A slider-crank in a flapping microrobot turns 0.51 mm of actuator travel into 60° of wing stroke at 330 Hz. This part gives it two of its three hinges, and is bonded between stiff skins 1.8 mm wide.

Datum: the middle of the crank-side hinge, with the linkage straight.
- The other hinge's middle lies 1.1 mm inward. The input link beyond it ends at 1.75 mm.
- Outward, the crank block ends at 1.0 mm. The wing's root spar starts just past it, 0.35 to 0.9 mm above the linkage's centreline. The part must reach along the spar to help hold it. Below 0.35 mm the wing swings and needs the room.
- The crank-side hinge bends up to 30.5° from straight, the other 8.4°.
- Load: 0.9 N, push and pull.
- At rest the crank-side hinge sits bent by 10°.
- 40 a year.

One piece of polyimide film makes both hinges, so no joint lies between them. It is laser-cut as a ply of the linkage panel, 0.1 mm thick.

The crank-side hinge has 1.2 mm of free film. At 30.5° it strains 0.05 × 0.53/1.2 = 2.2%, under the 3% at which polyimide yields. As a column it buckles at π² × 0.375/1.2² = 2.6 N, nearly three times the load. The input hinge turns far less, so 0.3 mm is enough: 0.05 × 0.146/0.3 = 2.4%. That leaves 0.35 mm for a stiff coupler between them and 0.5 mm for the input link.

Beyond the 0.4 mm crank block a prong runs on for 1.35 mm beside the spar. It keeps above 0.35 mm, clear of the swinging wing, and tapers to 0.15 mm at its tip. Its inner corner has a 0.08 mm radius. The film is shown bent by its 10° of rest.

The part in OpenSCAD (millimetres):

```openscad
// Main drive film, drawn on its side and bent as at rest: origin in the middle of the crank-side hinge, x outward, y up along the hinges.

$fn = 96;
eps = 0.01;

MAIN_FILM = 0.1;  // polyimide of 2.5 GPa; the crank-side hinge buckles at 2.6 N, and the linkage's third hinge, 1.5 mm of another such film, at 1.6 N
CORNER = 0.08;  // inside corners keep the beam's radius
LINK_W = 1.8;
MAIN_GAPS = [1.5, 1.2, 0.3];
COUPLER_L = 0.35;
LINK_L = 0.5;
BLOCK_L = 0.4;
CRANK_X = MAIN_GAPS[0] / 2;
CRANK_L = CRANK_X + BLOCK_L;
BIAS = 10;  // the wing rests so far from mid-stroke, since the actuator only lengthens
PRONG_Z = 0.35;
PRONG_KNEE = 1.7;
PRONG_L = 2.5;
PRONG_TIP = 0.15;
BEND_STEPS = 40;

module link_sketch(start, end) {
    translate([start, -LINK_W / 2])
        square([end - start, LINK_W]);
}

module prong_sketch() {
    polygon([
        [CRANK_L, PRONG_Z],
        [PRONG_L, PRONG_Z],
        [PRONG_L, PRONG_Z + PRONG_TIP],
        [PRONG_KNEE, LINK_W / 2],
        [CRANK_L, LINK_W / 2]
    ]);
}

// Outline of the film seen along its thickness, with the crank's end at the right.
module film_sketch(start) {
    offset(r = -CORNER) offset(delta = CORNER) {
        link_sketch(start, CRANK_L);
        prong_sketch();
    }
}

function flexure_radius(gap, angle) = gap / 2 / tan(angle / 2);

// Of the drive film, behind the drive flexure.
function drive_length(gaps) = COUPLER_L + gaps[2] + LINK_L;

back = drive_length(MAIN_GAPS);
gap = MAIN_GAPS[1];
thickness = MAIN_FILM;
angle = BIAS;
radius = flexure_radius(gap, angle);
tail_shift = gap / 2 - CRANK_X;
tail_end = PRONG_L + tail_shift + eps;

// One face of the bent film in x and z, at height h from its middle.
function bent_line(h) = concat(
    [[-gap / 2 - back, h]],
    [for (i = [0 : BEND_STEPS])
        let (a = angle * i / BEND_STEPS)
        [-gap / 2 + (radius + h) * sin(a), -radius + (radius + h) * cos(a)]],
    [[tail_end * cos(angle) + h * sin(angle), -tail_end * sin(angle) + h * cos(angle)]]
);

module bent_strip() {
    top = bent_line(thickness / 2);
    bottom = bent_line(-thickness / 2);
    rotate([90, 0, 0])
        linear_extrude(height = LINK_W + 2 * eps, center = true)
            polygon(concat(top, [for (i = [len(bottom) - 1 : -1 : 0]) bottom[i]]));
}

intersection() {
    bent_strip();
    rotate([0, angle, 0])
        translate([tail_shift, 0, 0])
            linear_extrude(height = 2 * back, center = true)
                film_sketch(-back - gap);
}
```
